- What it does: lifts the rear of a 64 kg ball launcher, wheelbarrow fashion, and folds away for the van.
- Datum: the centre of the right leg's top end.
- It stands on the leg, 25.4 mm across, and turns about a solid 21 mm peg that rises 75 mm from it.
- An M6 clamping knob enters the peg from outboard, 51 mm up. It must hold the handle both out and folded.
- A bought rubber grip, 125 mm long, stretches onto 25.4 mm tube. The hand needs its end 350 to 450 mm behind the leg and 230 to 270 mm up.
- Folded, it swings outboard and forward to lie beside the hopper. The hopper's flank rises at 45° from 12.7 mm outboard, 183 mm up, to 73 mm outboard, 243 mm up.
- Load: 250 N upward at the grip's middle, in a jerk.
- Wet hands, outdoor storage. 800 a year.

The grip wants 25.4 mm tube, and a 2 mm wall leaves a 21.4 mm bore that turns freely on the 21 mm peg. One bent tube therefore makes pivot, arm and grip seat.

It rises straight for 103 mm, which clears the peg's top by 28 mm before the bend begins. The bend has a radius of 65 mm, about two and a half diameters; the tube is bent soft and aged afterwards. A straight 358 mm then climbs at 13°, and ends 399 mm behind the leg and 247 mm up.

The worst section is just above the peg: 250 x 340 / 798 = 107 MPa, which aged 6063 stands.

Two 6.6 mm holes, 165° apart, take the knob's screw. At 165° the sloping arm comes to rest against the hopper's flank. The hole in use with the handle out faces sideways, on the neutral line of the lifting load. The tube is left bare, since the hand holds the rubber grip.

The part in build123d (millimetres):

```python
"""Right handle."""

from math import cos, radians, sin
from build123d import *

CLEAR = {3: 3.4, 4: 4.5, 5: 5.5, 6: 6.6}  # clearance holes by thread
LEG_D, LEG_WALL = 25.4, 2
LEG_TOP = 457
KNOB_Z, HANDLE_FOLD = 508, 165  # a handle folds forward until it lies against the hopper
HANDLE_RISE, HANDLE_R, HANDLE_SLOPE, HANDLE_REACH = 103, 65, 13, 358
X = Vector(1, 0, 0)
Z = Vector(0, 0, 1)


def seat(at, way, across=None):
    """A place whose z axis points along way."""
    return Location(Plane(Vector(at), x_dir=across, z_dir=way))


def polar(radius, angle):
    return radius * cos(radians(angle)), radius * sin(radians(angle))


HANDLE_WAY = Vector(0, *polar(1, 180 - HANDLE_SLOPE))
HANDLE_BEND_END = Vector(0, HANDLE_R * (sin(radians(HANDLE_SLOPE)) - 1), HANDLE_RISE + HANDLE_R * cos(radians(HANDLE_SLOPE)))
HANDLE_END = HANDLE_BEND_END + HANDLE_WAY * HANDLE_REACH


def holes(d, places, reach=4):
    """Holes of diameter d through the given places, reach to either side of them."""
    with Locations(*places):
        Cylinder(d / 2, 2 * reach, mode=Mode.SUBTRACT)


def handle_holes(s):
    """For the knob's screw: one with the handle out, one with it folded"""
    return [Rot(0, 0, -s * turn) * seat((s * LEG_D / 2, 0, KNOB_Z - LEG_TOP), s * X) for turn in (0, HANDLE_FOLD)]


s = 1

with BuildPart() as tube:
    with BuildLine() as path:
        Line((0, 0, 0), (0, 0, HANDLE_RISE))
        TangentArc((0, 0, HANDLE_RISE), HANDLE_BEND_END, tangent=Z)
        Line(HANDLE_BEND_END, HANDLE_END)
    with BuildSketch():
        Circle(LEG_D / 2)
        Circle(LEG_D / 2 - LEG_WALL, mode=Mode.SUBTRACT)
    sweep(path=path.line)
    holes(CLEAR[6], handle_holes(s))

result = tube.part
```
